This housing joins a small motor to its output flange and holds the fixed pins of a greased spur train; 100,000 are needed a year. Measured from the motor's face and axis (x, y, height in mm), it takes the motor's 17.4 mm nose, 4 high, and two countersunk M4 screws at ±(14.49, −0.51). 2 mm pins stand at (−9.27, −5.35), (−9.27, 5.35) and (0.91, 6.06), a 2.5 mm pin at (10.74, 4.51) and a 3 mm pin at (10.37, −5.64), with gear thrust faces at heights 4.35, 6.2, 8.05, 9.9 and 13.45. Two 2.5 mm dowels at (0, ±16.4) locate a bridge resting at 13.55. The gears sweep to 19 mm radius with tooth forces over 400 N; the flange seats at 26.5 with a 39.8 mm spigot, 1.5 deep, and four M2.5 screws on a 35 mm circle, 20° either side of the y axis.

One die-cast zinc cup gives all seven pin seats a common body, and they are machined together through its mouth so that the gear centres hold. It is chromed before that, so that no plating narrows the reamed seats or the M2.5 threads.

The wall is about 1.2 to 1.4 mm beside the gears, with 1.2° of draft inside. That leaves room for the 19 mm sweep in a case 41.8 mm across. Each gear pin gets a boss with 1.5 mm of zinc round it, cut back where a neighbouring gear or screw head passes.

The pin at (0.91, 6.06) lies over the motor's nose, where the 17.5 mm pilot removes the floor. A rib carries its boss from the nearby dowel pillar. The pilot is 4.3 mm deep, so the 4 mm nose never bottoms and the faces meet.

The two pillars are webbed to the lobes that take the M2.5 screws. Pockets from the motor side core out these thick feet.

CAD program (build123d, mm):

```python
"""Gear case. A cup that stands on the motor's face, z = 0."""

import math
from build123d import *

POST_DRAFT = 2  # degrees, on the bosses, pillars and ribs inside the case
ROOT_FILLET = 0.3  # at the feet of the bosses, pillars and ribs
FLANGE_T = 3
SCREW_CIRCLE, SCREW_ANGLE = 35, 20  # face screws, in pairs about the top and the bottom
SCREW_D = 2.5
SCREW_LEAD = 0.45
SPIGOT_BORE = 40
SPIGOT_H = 1.5
RIB_W = 3
RIB_DROP = 0.5
CASE_D, CASE_L, CASE_DRAFT, CASE_EDGE = 41.8, 26.5, 0.6, 0.4
CASE_ID, FLOOR_T, FLOOR_FILLET = 39.4, 3.5, 0.5
CORE_DRAFT = 1.2  # degrees
LOBE_D, LOBE_FILLET, LOBE_THREAD_L, LOBE_DRILL_L = 5, 1.5, 6.5, 8.5  # bosses for the face screws
LOBE_POCKET_D, LOBE_POCKET_L = 3, 9  # cores their thick feet
BOSS_WALL, GEAR_ROOM = 1.5, 0.5  # round each pin, but cut back to clear the gear beside it
PILLAR_D, PILLAR_POCKET_L, WEB_W, WEB_T, WEB_AT_R = 4.4, 7.5, 9, 4.4, 17.3  # each pillar under the bridge is cored, and webbed to its two lobes
PILOT_BORE, PILOT_CHAMFER, PILOT_DEPTH, PILOT_LAND = 17.5, 0.6, 4.3, 0.2  # the 775 motor's standard pilot
MOTOR_HOLES, MOTOR_HOLE_ANGLE = 29, -2  # the 775 motor's two M4 holes
MOTOR_SCREW_HEAD = 7.5
MOTOR_SCREW_HOLE = 4.5
MOTOR_SCREW_SINK = 0.2
MOTOR_AT = -FLANGE_T - CASE_L
MESHES = [(0.5, 12, 30, 1.4, 10.7), (0.5, 12, 30, 1.4, 10.7), (0.5, 12, 28, 1.4, 10.2),
          (0.5, 12, 27, 3.1, 9.95), (0.6, 11, 22, 4.6, 10.15), (0.7, 11, 22, 6.5, 11.8)]
MODULE, PINION_TEETH, WHEEL_TEETH, FACE, CENTRES = zip(*MESHES)
SHIFT = 0.4
ADDENDUM = 0.95
WHEEL_GAP, FLANGE_GAP, GEAR_CHAMFER = 0.45, 1.4, 0.2
CLUSTER_FLOAT = 0.1
WHEEL_AT = [WHEEL_GAP - FLANGE_GAP - FLANGE_T - sum(face + WHEEL_GAP for face in FACE[k:]) for k in range(len(MESHES))]
WHEEL_FRONT_AT = [station + face for station, face in zip(WHEEL_AT, FACE)]
CLUSTER_L = [WHEEL_FRONT_AT[front] - WHEEL_AT[back] for back, front in ((1, 3), (1, 3), (2, 3), (3, 4), (4, 5))]  # the first two are alike
FAST_PIN, DOWEL, LAY_PIN = (2, 12, 3), (2.5, 16, 4), (3, 20, 6)
PINS = [FAST_PIN, FAST_PIN, FAST_PIN, DOWEL, LAY_PIN]  # one for each cluster
PIN_HEADINGS = (210, 90, 4, -9)  # degrees from the motor's axis to the first pin, and from each pin to the next
DOWEL_CIRCLE = 32.8  # two more dowels run through case, bridge and flange
PIN_FOOT_AT = [station - CLUSTER_FLOAT for station in WHEEL_AT[:-1]]  # the face behind each cluster
PIN_HEAD_AT = [station + length + CLUSTER_FLOAT for station, length in zip(WHEEL_AT, CLUSTER_L)]  # and the face in front of it
BRIDGE_AT, BRIDGE_T = WHEEL_AT[4], FACE[4]
ON_END = (Align.CENTER, Align.CENTER, Align.MIN)
OUTWARD = (Align.MIN, Align.CENTER)


def tan(degrees):
    return math.tan(math.radians(degrees))


def polar(radius, degrees):
    return radius * math.cos(math.radians(degrees)), radius * math.sin(math.radians(degrees))


def heading(start, end):
    return math.degrees(math.atan2(end[1] - start[1], end[0] - start[0]))


def gear_axes():
    """The motor's axis, the five pins, and the output's axis. The last pin lies at its centre distance from both its neighbours."""
    axes = [(0, 0)]
    for distance, angle in zip(CENTRES, PIN_HEADINGS):
        axes.append(tuple(a + b for a, b in zip(axes[-1], polar(distance, angle))))
    r = math.hypot(*axes[-1])
    swing = math.degrees(math.acos((r**2 + CENTRES[-1] ** 2 - CENTRES[-2] ** 2) / (2 * r * CENTRES[-1])))
    return axes + [polar(CENTRES[-1], heading(axes[0], axes[-1]) - swing), axes[0]]


AXES = gear_axes()
PIN_PLACES = AXES[1:-1]
DOWEL_PLACES = [polar(DOWEL_CIRCLE / 2, angle) for angle in (90, 270)]
SEATED = list(zip(PINS + [DOWEL] * 2, PIN_PLACES + DOWEL_PLACES, PIN_FOOT_AT + [BRIDGE_AT] * 2, PIN_HEAD_AT + [BRIDGE_AT + BRIDGE_T] * 2))
CASE_SEATS = [(diameter, place, foot, depth) for (diameter, _, depth), place, foot, _ in SEATED]
SCREW_ANGLES = [top + side * SCREW_ANGLE for top in (90, 270) for side in (-1, 1)]
SCREW_PLACES = [polar(SCREW_CIRCLE / 2, angle) for angle in SCREW_ANGLES]
MOTOR_SCREW_PLACES = [polar(MOTOR_HOLES / 2, MOTOR_HOLE_ANGLE + half) for half in (0, 180)]


def section(corners, plane=Plane.XZ):
    """A closed outline through (r, z) or (r, z, radius) corners, to revolve or extrude."""
    with BuildSketch() as outline:
        with BuildLine():
            Polyline(*[corner[:2] for corner in corners], close=True)
        make_face()
        for r, z, *radius in corners:
            if radius:
                fillet(outline.vertices().sort_by_distance((r, z, 0))[0], radius[0])
    return plane * outline.sketch


def post_side(width, height):
    """One side of a drafted post or rib that has that width at its top, from its rounded root on z = 0."""
    root = width / 2 + height * tan(POST_DRAFT)
    return [(root + ROOT_FILLET, -ROOT_FILLET), (root + ROOT_FILLET, 0), (root, 0, ROOT_FILLET), (width / 2, height)]


def post(diameter, height):
    with BuildPart() as part:
        revolve(section([(0, -ROOT_FILLET), *post_side(diameter, height), (0, height)]), Axis.Z)
    return part.part


def rounded_core(diameter, height, draft=POST_DRAFT):
    """A drafted core whose rounded tip lies on z = 0, and which has that diameter at its root."""
    with BuildPart() as part:
        revolve(section([(0, 0), (diameter / 2 - height * tan(draft), 0, ROOT_FILLET), (diameter / 2, height), (0, height)]), Axis.Z)
    return part.part


def rib(start, end, width, height):
    side = post_side(width, height)
    with BuildPart() as part:
        outline = section(side + [(-x, *rest) for x, *rest in side[::-1]], Plane.YZ)
        extrude(Location(start, heading(start, end)) * outline, amount=math.dist(start, end))
    return part.part


def pin_boss(k):
    """The boss of that cluster's pin, standing on z = 0. It is cut back for the wheel before it, the motor's nose or pinion, and a screw's head"""
    place, height = PIN_PLACES[k], PIN_FOOT_AT[k] - MOTOR_AT - FLOOR_T
    growth = 2 * height * tan(POST_DRAFT)
    rooms = [(AXES[0], 2 * (tip_radius(MODULE[0], PINION_TEETH[0], SHIFT) + GEAR_ROOM) if k == 2 else PILOT_BORE + 2 * PILOT_LAND + growth)]
    rooms += [(AXES[k], 2 * (tip_radius(MODULE[k - 1], WHEEL_TEETH[k - 1], 0) + GEAR_ROOM))] * (k > 0)
    rooms += [(screw, MOTOR_SCREW_HEAD + 2 * MOTOR_SCREW_SINK + PILOT_LAND + growth) for screw in MOTOR_SCREW_PLACES]
    with BuildPart() as boss:
        with Locations(place):
            add(post(PINS[k][0] + 2 * BOSS_WALL, height))
        if k >= 2:  # the tall ones are tied to the pillar or the wall
            add(rib(place, DOWEL_PLACES[0] if k == 2 else polar(SPIGOT_BORE / 2, heading(AXES[0], place)), RIB_W, height - RIB_DROP))
        for centre, diameter in rooms:
            with Locations(centre):
                add(rounded_core(diameter, height), mode=Mode.SUBTRACT)
    return boss.part


def tip_radius(module, teeth, shift):
    return module * (teeth / 2 + ADDENDUM + shift)


step, pillar_h = CASE_L - SPIGOT_H, BRIDGE_AT - MOTOR_AT - FLOOR_T
with BuildPart() as case:
    Cone(CASE_D / 2 - CASE_L * tan(CASE_DRAFT), CASE_D / 2, CASE_L, align=ON_END)
    fillet(case.edges().sort_by(Axis.Z)[0], CASE_EDGE)
    with BuildSketch(Plane.XY.offset(step)) as room:  # with a lobe for each face screw
        Circle(CASE_ID / 2)
        with Locations(*[Location(place, angle) for place, angle in zip(SCREW_PLACES, SCREW_ANGLES)]):
            Circle(LOBE_D / 2, mode=Mode.SUBTRACT)
            Rectangle(LOBE_D, LOBE_D, align=OUTWARD, mode=Mode.SUBTRACT)
        fillet([v for v in room.vertices() if math.hypot(v.X, v.Y) > CASE_ID / 2 - 0.01 and abs(v.Y) > 1], LOBE_FILLET)
    extrude(amount=FLOOR_T - step, taper=CORE_DRAFT, mode=Mode.SUBTRACT)
    with Locations((0, 0, CASE_L)):
        Hole(SPIGOT_BORE / 2, SPIGOT_H)
    fillet(case.faces().filter_by(Plane.XY).sort_by(Axis.Z)[1].edges(), FLOOR_FILLET)
    # A pillar between each pair of lobes carries the bridge, and each pin has its boss
    web = rib((WEB_AT_R, -WEB_W / 2), (WEB_AT_R, WEB_W / 2), WEB_T, pillar_h - RIB_DROP)
    with Locations((0, 0, FLOOR_T)):
        with PolarLocations(0, 2, 90):
            add(web)
        with Locations(*DOWEL_PLACES):
            add(post(PILLAR_D, pillar_h))
        for k in range(len(PINS)):
            add(pin_boss(k))
    for places, length in ((SCREW_PLACES, LOBE_POCKET_L), (DOWEL_PLACES, PILLAR_POCKET_L)):
        with Locations(*[Location((x, y, length), (180, 0, 0)) for x, y in places]):
            add(rounded_core(LOBE_POCKET_D, length, 2 * CORE_DRAFT), mode=Mode.SUBTRACT)
    with Locations(Rotation(180, 0, 0)):  # the third pin's boss stands out over the motor's nose
        CounterSinkHole(PILOT_BORE / 2, PILOT_BORE / 2 + PILOT_CHAMFER, PILOT_DEPTH, 90)
    for diameter, place, station, depth in CASE_SEATS:
        with Locations((*place, station - MOTOR_AT)):
            CounterSinkHole(diameter / 2, diameter / 2 + GEAR_CHAMFER, depth, 90)
    with Locations(*[(x, y, FLOOR_T) for x, y in MOTOR_SCREW_PLACES]):
        CounterSinkHole(MOTOR_SCREW_HOLE / 2, MOTOR_SCREW_HEAD / 2 + MOTOR_SCREW_SINK, FLOOR_T, 90)
    core_r = (SCREW_D - SCREW_LEAD) / 2
    with Locations(*[(x, y, step) for x, y in SCREW_PLACES]):
        Hole(SCREW_D / 2, LOBE_THREAD_L)
        Hole(core_r, LOBE_DRILL_L)

result = case.part
```
